Behind a drone's tilting camera ball we need a dark lining that hides the inside of the body and carries the ball's two side brackets. All sizes are from the ball's centre.

The ball has a 19 mm radius and turns about the crosswise axis. The body's opening is 42 mm wide, from 13.5 mm below to 20.8 mm above the centre. Its frame takes two 1.4 mm screws, driven from the front, 13.5 mm either side and 17 mm up, into blocks whose front faces are about 11.4 mm behind the centre.

From 8.95 mm behind the centre, each bracket runs on aft as a fork, with a slot 3.5 mm high, centred 10.2 mm down. Its screw enters from the side, 13.6 mm behind the centre; the fork's inner face is 18.1 mm out. The ball's leads come back out of the left bracket, about 18 mm out and 5 mm down, and run on into the body. The lower shell has ribs 14.2 mm either side. At the fork's height they are 1.05 mm thick, with front edges 15.9 mm behind the centre.

In a crash the ball is pushed back with 30 N. Quantity: 100,000 a year.

One black ABS moulding can be both screen and bracket mount. The screen is a dish of 20.4 mm radius, which leaves 1.4 mm round the ball. A flange 1.2 mm thick, 9 mm behind the centre, fills most of the rest of the opening. Beside the dish it is cut away from 2.6 mm down, for the forks and the leads.

For the brackets, a lug 3.4 mm high stands out on each side and fits the fork's slot. The fork stops the bracket from turning, so one screw a side is enough. These screws enter from the side, and their pilot holes need two side pins in the mould.

The 30 N push acts between the frame's screws, 17 mm up, and the lugs, 10.2 mm down. The lugs take 30 x 17 / 27.2 = 19 N, about 9 N each. They end 0.1 mm in front of the lower shell's ribs, so after that much give the push goes into the ribs at about 3 MPa and does not prise at the two upper screws. Those screws sit in wells, with their heads out of the ball's way.

The model, in CadQuery:

```python
"""Nose liner. The dish behind the pod, drawn about the pod's centre with z forward."""

import math
import cadquery as cq

WALL = 1.2
CORE_DRAFT = 0.6  # degrees, on the lugs and the dish's lower edge
SMALL, LARGE = 1.4, 1.7  # thread-forming screws
PILOT = {SMALL: 1.1, LARGE: 1.35}
CLEAR = {SMALL: 1.6, LARGE: 2.0}
WELL = {SMALL: 3.1, LARGE: 3.6}
CHIN = 12.5
HOOD_END = 17
ARCH_PLAN = [(21.1, CHIN), (20.7, 46.2, 10), (0, 46.8, 100)]  # the body's opening: x, height above the ground under the folded craft, corner radius
POD_Z = 26  # height of the ball's centre above the same ground
POD_FLAT = 15.3
TANG_Z = (18.1, 19.3)
TANG_SCREW = (13.6, -10.2)
TANG_END = 2.2
LUG_HALF = 1.7
DISH_R, LINER_Y, LINER_SCREW = 20.4, 9, (13.5, 17)
LINER_PAD = -2.6  # the flange backs each bracket down to here


def pair(x, y):
    return [(x, y), (-x, y)]


def box(x0, x1, y0, y1, z0, z1, draft=0.0):
    """A block on the rectangle at z0, going down to z1 and narrowing on the way by draft."""
    top = cq.Plane(origin=((x0 + x1) / 2, (y0 + y1) / 2, z0), xDir=(1, 0, 0), normal=(0, 0, -1))
    return cq.Workplane(top).rect(x1 - x0, y1 - y0).extrude(z0 - z1, taper=draft)


def ball(r):
    return cq.Workplane("XY").sphere(r).rotate((0, 0, 0), (0, 0, 1), -90)


def flipped(shape):
    """The shape and its twin on the other side."""
    return shape.mirror("YZ", union=True)


def liner_plan(inset):
    """The flange, on the body's opening moved inward by inset."""
    (foot_x, foot_z), (side_x, side_z, side_r), (_, crown_z, crown_r) = ARCH_PLAN
    foot_y, side_y, crown_y = foot_z - POD_Z, side_z - POD_Z, crown_z - POD_Z
    pitch = math.atan2(crown_y - side_y, side_x)
    reach = crown_r * math.tan(pitch / 2 * 2)
    arc_x, arc_y = reach * math.cos(pitch), crown_y - reach * math.sin(pitch)
    arc_top = crown_y - crown_r * (1 / math.cos(pitch) - 1)
    return (
        cq.Workplane("XY", origin=(0, 0, -LINER_Y))
        .moveTo(foot_x, foot_y)
        .lineTo(side_x, side_y)
        .lineTo(arc_x, arc_y)
        .threePointArc((0, arc_top), (-arc_x, arc_y))
        .lineTo(-side_x, side_y)
        .lineTo(-foot_x, foot_y)
        .close()
        .offset2D(-inset)
        .extrude(-WALL)
        .edges("|Z")
        .filter(lambda e: abs(e.Center().x) > 15 and e.Center().y > 0)
        .fillet(side_r - inset)
    )


wells, (depth, y), low = pair(*LINER_SCREW), TANG_SCREW, CHIN - POD_Z + 0.2

dish = ball(DISH_R + WALL).intersect(box(-25, 25, low, 25, -LINER_Y, -25, draft=CORE_DRAFT))
bosses = (
    cq.Workplane("XY", origin=(0, 0, -LINER_Y))
    .pushPoints(wells)
    .circle(WELL[SMALL] / 2 + 1)
    .extrude(-2 * WALL)
)
lugs = flipped(box(11.5, TANG_Z[0], y - LUG_HALF, y + LUG_HALF, -LINER_Y - WALL + 0.1, -depth - TANG_END, draft=CORE_DRAFT))
pilots = flipped(
    cq.Workplane("YZ", origin=(TANG_Z[0] + 1, 0, 0))
    .center(y, -depth)
    .circle(PILOT[SMALL] / 2)
    .extrude(-5.6)
)

liner = (
    dish.union(liner_plan(0.2))
    .union(bosses)
    .cut(flipped(box(POD_FLAT + 0.3, 25, low - 1, LINER_PAD, 0, -25)))
    .union(lugs)  # lugs for the brackets
    .cut(ball(DISH_R))
    .copyWorkplane(cq.Workplane("XY", origin=(0, 0, -LINER_Y)))
    .pushPoints(wells)
    .cboreHole(CLEAR[SMALL], WELL[SMALL], WALL, HOOD_END - LINER_Y)
    .cut(pilots)
)

result = liner
```
